Under a trolley's nose, a sensor board reads a weak magnetic field from tape on the floor. This part holds and shields the board. Datum: the part's lower front edge at mid-width, 22 mm above the floor; y back, z up, in mm.

- Board 86 × 34, on two 4 mm tall standoffs for 4.2 mm holes at x ±36, y 20.5; its underside is at z 4.
- Eight 3 mm lamps shine forward at z 9, from x -35 to 35 at 10 mm pitch.
- The panel in front has two rearward M3 studs at x ±38, z 28, with 4.5 mm root flanges. Lamp height must adjust by 1 mm each way.
- Close a 98 mm wide opening in a pan that lies from z 20 to 23. A cover begins at y 46.5.
- Leave the field undisturbed.
- 300 a year, dry rooms.

Steel under the board would draw the tape's field away from the sensors, so I use non-magnetic 5052 aluminium, 1.5 mm thick. It is laser cut and bent into an open box, which also guards the board from below.

The box is 96 mm wide and 45 mm deep, leaving 1 mm on each side of the opening and 1.5 mm before the cover. Side and rear walls are 22 mm high, so they reach 2 mm into the pan and close the gap. The front wall rises to 35 mm to take the studs.

The stud holes are upright slots, 7 × 5 mm. They clear the 4.5 mm flanges and give 1.25 mm of adjustment each way, enough to line the lamps up with the panel. The lamps pass through 4 mm holes.

The part in build123d (millimetres):

```python
"""Guide bracket."""

from build123d import *

STANDOFF_D = 4.2
CLINCH_D = 5.4
SKIRT_Z = 36
SHELL_D, SHELL_T, CORNER_GAP = 344, 1.5, 0.3
FRONT_Y = -SHELL_D / 2
TAB_H = 15
LAMPS, LAMP_PITCH, LAMP_H, LAMP_HOLE = 8, 10, -5, 4
LAMP_XS = [(i - (LAMPS - 1) / 2) * LAMP_PITCH for i in range(LAMPS)]
GUIDE_W, GUIDE_D, GUIDE_T, GUIDE_WALL, GUIDE_TALL = 96, 45, 1.5, 22, 35  # its walls reach up into the base pan
GUIDE_STUD_X = 38
GUIDE_STUD_H = 14
GUIDE_BOARD = (86, 34)
GUIDE_SCREW_X = 36
GUIDE_Z, GUIDE_Y = SKIRT_Z - TAB_H + 1, FRONT_Y + SHELL_T
GUIDE_BOARD_Y = GUIDE_Y + 3.5 + GUIDE_BOARD[1] / 2
SIDES = (-1, 1)
UP, DOWN, FRONT, BACK, LEFT, RIGHT = (0, 0, 1), (0, 0, -1), (0, -1, 0), (0, 1, 0), (-1, 0, 0), (1, 0, 0)


def bend(centre, start, end, t):
    """Section of a right-angled bend about centre, from direction start to direction end."""
    with BuildSketch() as section:
        Circle(2 * t)
        Circle(t, mode=Mode.SUBTRACT)
        Rectangle(2 * t, 2 * t, align=(Align.MIN, Align.MIN), mode=Mode.INTERSECT)
    return Plane(centre, start, Vector(start).cross(Vector(end))) * section.sketch


def upright(origin, normal):
    """The plane of a wall, seen from where its normal points, with y upward."""
    return Plane(origin, Vector(UP).cross(Vector(normal)), normal)


def wall(length, height, holes=(), hole_d=CLINCH_D):
    with BuildSketch() as face:
        Rectangle(length, height, align=(Align.CENTER, Align.MIN))
        for spot in holes:
            with Locations(spot):
                Circle(hole_d / 2, mode=Mode.SUBTRACT)
    return face.sketch


def guide_floor():
    with BuildSketch() as floor:
        with Locations((0, GUIDE_D / 2)):
            Rectangle(GUIDE_W - 4 * GUIDE_T, GUIDE_D - 4 * GUIDE_T)
        with Locations(*[(s * GUIDE_SCREW_X, GUIDE_BOARD_Y - GUIDE_Y) for s in SIDES]):
            Circle(STANDOFF_D / 2, mode=Mode.SUBTRACT)
    return floor.sketch


def guide_front():
    rise = SKIRT_Z - GUIDE_Z - 2 * GUIDE_T
    with BuildSketch() as front:
        Rectangle(GUIDE_W, GUIDE_TALL - 2 * GUIDE_T, align=(Align.CENTER, Align.MIN))
        fillet(front.vertices().group_by(Axis.Y)[-1], 3)
        with Locations(*[(x, rise + LAMP_H) for x in LAMP_XS]):
            Circle(LAMP_HOLE / 2, mode=Mode.SUBTRACT)
        with Locations(*[(s * GUIDE_STUD_X, rise + GUIDE_STUD_H) for s in SIDES]):
            SlotOverall(7, 5, rotation=90, mode=Mode.SUBTRACT)  # upright, to line the lamps up with the panel
    return front.sketch


def guide_walls():
    """For each wall: the way it faces, the middle of its lower edge, the length of its bend, and its face."""
    long, short, high = GUIDE_W - 4 * GUIDE_T, GUIDE_D - 4 * GUIDE_T, GUIDE_WALL - 2 * GUIDE_T
    side = wall(GUIDE_D - 2 * (GUIDE_T + CORNER_GAP), high)
    return [(LEFT, (-GUIDE_W / 2, GUIDE_D / 2), short, side), (RIGHT, (GUIDE_W / 2, GUIDE_D / 2), short, side),
            (BACK, (0, GUIDE_D), long, wall(GUIDE_W, high)), (FRONT, (0, 0), long, guide_front())]


t = GUIDE_T
with BuildPart() as bracket:
    extrude(guide_floor(), t)
    for way, (x, y), length, face in guide_walls():
        extrude(bend(Vector(x, y, 2 * t) - Vector(way) * 2 * t, DOWN, way, t), length / 2, both=True)
        extrude(upright((x, y, 2 * t), way) * face, -t)

result = bracket.part
```
